We hang a steering gear motor under a fixed plate on two posts, and the posts must hold its pinion at the right distance from the gear. The lower face of the fixed plate and the upper face of the motor's plate are 55 mm apart. The plates are 15 and 10 mm thick, and both have 14 mm reamed holes in line for each post. An M10 screw runs through everything. At the motor's peak torque the worse post takes about 1.6 kN sideways at its lower end. It works indoors, above mopped floors. Each vehicle has two, so make it 120 a year.

The post has to locate as well as space, so each end carries a spigot of 13.98 mm that slides into the reamed holes. The spigots are 6 mm long and stay inside the thinner 10 mm plate. The shoulders between them are 55 mm apart and set the plates parallel.

Turning from S235 bar brings both spigots and shoulders onto one axis, which a sawn tube with loose dowels would not give. A 10.5 mm bore lets the M10 screw through without locating on it.

The body is 22 mm across. Taken as a plain cantilever, 1.6 kN × 55 mm on a section modulus of 991 mm³ gives 89 MPa, so mild steel is enough. The shoulder also leaves a 4 mm wide ring of contact round each hole. Spigot ends are chamfered 0.5 mm to find their holes, and the post is zinc plated.

The model, in build123d:

```python
"""Motor post."""

from math import hypot
from build123d import *

SLIP = 0.02
LEAD_IN = 0.5
WALL_TOP = 270
POST_D = 22
POST_SPIGOT = 14
POST_SPIGOT_L = 6
MOTOR_PLATE_AT = 205
MOTOR_PLATE_T = 10


def disc(d, z0, z1, mode=Mode.ADD):
    with Locations((0, 0, (z0 + z1) / 2)):
        Cylinder(d / 2, abs(z1 - z0), mode=mode)


def bore(d, z0, z1):
    disc(d, z0, z1, Mode.SUBTRACT)


def break_edges(builder, size, *rims):
    """Chamfers the round edges about z that are given as (diameter, z)."""
    on_axis = [e for e in builder.edges().filter_by(GeomType.CIRCLE) if hypot(e.arc_center.X, e.arc_center.Y) < 1e-3]
    chamfer([e for e in on_axis for d, z in rims if abs(e.radius - d / 2) < 1e-3 and abs(e.arc_center.Z - z) < 1e-3], size)


length, spigot = WALL_TOP - MOTOR_PLATE_AT - MOTOR_PLATE_T, POST_SPIGOT - SLIP
with BuildPart() as post:
    disc(POST_D, 0, length)
    disc(spigot, -POST_SPIGOT_L, length + POST_SPIGOT_L)
    bore(10.5, -POST_SPIGOT_L, length + POST_SPIGOT_L)
    break_edges(post, LEAD_IN, (spigot, -POST_SPIGOT_L), (spigot, length + POST_SPIGOT_L))

result = post.part
```
